In the deck frame of a motion platform, one opening must carry two leg joints from below and help hold a cabin on top. Thirty are needed a year.

- The opening is 510 mm in x and 460 in y, between welded 70 mm square steel tubes with 8 mm corner radii. The datum is its centre.
- The part's top lies flush with the tubes, and nothing may stand above it.
- The joints' centres are at (±145, -130). Each has four M12 threads on a 76 mm square and two 8 mm dowels, 38 mm either side of its centre along x. The right-hand pattern is turned 15.2 degrees anticlockwise, the left-hand one clockwise.
- Each leg loads its joint with up to 20 kN.
- The cabin bolts down from above with M16 screws, in a pattern of your choice.
- Indoors, painted.

A flat plate that fills the opening does both jobs. At the full 510 x 460 mm it would touch the tubes all round, with no room to fit it, so it measures 509 x 459 mm, which leaves a root gap of 0.5 mm at each tube. Where the welded opening comes out tighter, the welder dresses the plate's edges to that gap. It is laser-cut from S235, which welds to the tubes, and drilled after welding so that heat doesn't shift the joints.

The thickness is 15 mm. The tubes' sides become flat only 8 mm below the top, so the plate's edge still has 7 mm of flat to meet. The M12 screws go in from above in countersinks 6.7 mm deep. That keeps the deck flush and leaves 8.3 mm of steel under each head. 

The dowel holes are 7.98 mm, for a press fit. Four M16 threads on a 400 x 380 mm rectangle use the plate's full thickness for the cabin. On a 400 x 350 mm one, the two at y = -175 would miss that: the nearest countersink would be 20.1 mm away, centre to centre, where the two radii need 21.4, so it would cut 1.3 mm into the thread's mouth. At y = -190 there are 12 mm of steel between them. The corners are rounded 12 mm and the open edges broken 0.5 mm.

The model, in FreeCAD:

```python
"""End pad. The origin is the opening's centre, on the plate's underside; z points up, and the flush top is at z = 15."""

import FreeCAD as App
import Part
from FreeCAD import Vector

BASE_T = 20
PIVOT_H = 70  # from the seat of a joint's yoke to its pins
FOOT_REACH, FOOT_HALF = 1020, 250  # a pair of lower joints: from the middle, and to each side
HEAD_REACH, HEAD_HALF, HEAD_Z = 560, 145, 864  # a pair of upper joints, parked
THIRDS = (0, 120, 240)
EDGE_BREAK = 0.5  # on the plate's outer edges and the mouths of its dowel and M16 holes
FRAME_W = 1830
FRAME_TURN, FRAME_SHIFT = 30, -75  # square to a plane of symmetry, and centred over the upper joints
TUBE = 70
PAD_L, PAD_W, PAD_T, PAD_R = 510, 460, 15, 12  # length and width are the opening's
ROOT_GAP = 0.5  # between the plate and each tube, for fitting and welding
LOAD_HOLES = (400, 380)  # M16 for the cabin, clear of the countersinks
INNER_W = FRAME_W - 2 * TUBE
END_PAD_X = FRAME_SHIFT - INNER_W / 2 + PAD_W / 2
PAD_Z = HEAD_Z + PIVOT_H
YOKE_BOLTS = 76
DOWEL_TIGHT_D = 7.98
CLEAR = {3: 3.4, 4: 4.5, 5: 5.5, 6: 6.6, 8: 9, 10: 11, 12: 13.5}
SUNK_HEAD = 2.24  # ISO 10642 heads, times the thread
UP = Vector(0, 0, 1)
FEET = [App.Rotation(UP, a).multVec(Vector(side * FOOT_HALF, -FOOT_REACH, BASE_T + PIVOT_H)) for a in THIRDS for side in (-1, 1)]
HEADS = [App.Rotation(UP, a + side * 60).multVec(Vector(-side * HEAD_HALF, -HEAD_REACH, HEAD_Z)) for a in THIRDS for side in (-1, 1)]
FRAME = App.Placement(Vector(0, 0, 0), App.Rotation(UP, FRAME_TURN))
END_PAD = FRAME * App.Placement(Vector(END_PAD_X, 0, PAD_Z), App.Rotation(UP, 90))


def yoke_place(foot, head):
    """An upper joint's yoke, upside down and square to its leg."""
    x_dir = UP.cross(head - foot).normalize()
    z_dir = Vector(0, 0, -1)
    return App.Placement(head, App.Rotation(x_dir, z_dir.cross(x_dir), z_dir, "ZXY"))


HEAD_YOKES = [yoke_place(foot, head) for foot, head in zip(FEET, HEADS)]


def square(width, length=None):
    """The four corners of a centred rectangle."""
    return [(x * width / 2, y * (length or width) / 2) for x, y in ((-1, -1), (1, -1), (1, 1), (-1, 1))]


def flat(place, points):
    """Where the points (x, y) of a placed piece lie, seen from above."""
    return [tuple(place.multVec(Vector(x, y, 0)))[:2] for x, y in points]


YOKE_DOWELS = [(0, side * YOKE_BOLTS / 2) for side in (-1, 1)]


def pad_holes(pad, points):
    """The points of the two yokes under that pad, in the pad's coordinates."""
    yokes = sorted(HEAD_YOKES, key=lambda yoke: (yoke.Base - pad.Base).Length)[:2]
    return [(round(x, 2), round(y, 2)) for yoke in yokes for x, y in flat(pad.inverse() * yoke, points)]


def bore(shape, d, x, y):
    return shape.cut(Part.makeCylinder(d / 2, PAD_T, Vector(x, y, 0)))


def countersunk(shape, size, x, y):
    head_r = SUNK_HEAD * size / 2
    shape = bore(shape, CLEAR[size], x, y)
    return shape.cut(Part.makeCone(0, head_r, head_r, Vector(x, y, PAD_T - head_r)))


def broken_mouths(shape, d, x, y):
    r = d / 2
    shape = shape.cut(Part.makeCone(r, r + EDGE_BREAK, EDGE_BREAK, Vector(x, y, PAD_T - EDGE_BREAK)))
    return shape.cut(Part.makeCone(r + EDGE_BREAK, r, EDGE_BREAK, Vector(x, y, 0)))


def face_edges(plate):
    """The edges of a plate's underside and top."""
    return [e for e in plate.Edges if abs(e.CenterOfMass.z - PAD_T / 2) > PAD_T / 4]


length, width = PAD_L - 2 * ROOT_GAP, PAD_W - 2 * ROOT_GAP
part = Part.makeBox(length, width, PAD_T, Vector(-length / 2, -width / 2, 0))
part = part.makeFillet(PAD_R, [e for e in part.Edges if abs(e.CenterOfMass.z - PAD_T / 2) < 0.01])
part = part.makeChamfer(EDGE_BREAK, face_edges(part))

for d, points in ((DOWEL_TIGHT_D, pad_holes(END_PAD, YOKE_DOWELS)), (16, square(*LOAD_HOLES))):
    for x, y in points:
        part = bore(part, d, x, y)
        part = broken_mouths(part, d, x, y)
for x, y in pad_holes(END_PAD, square(YOKE_BOLTS)):  # the yokes' screws go in from above, flush with the deck
    part = countersunk(part, 12, x, y)

result = part
Part.show(result)
```
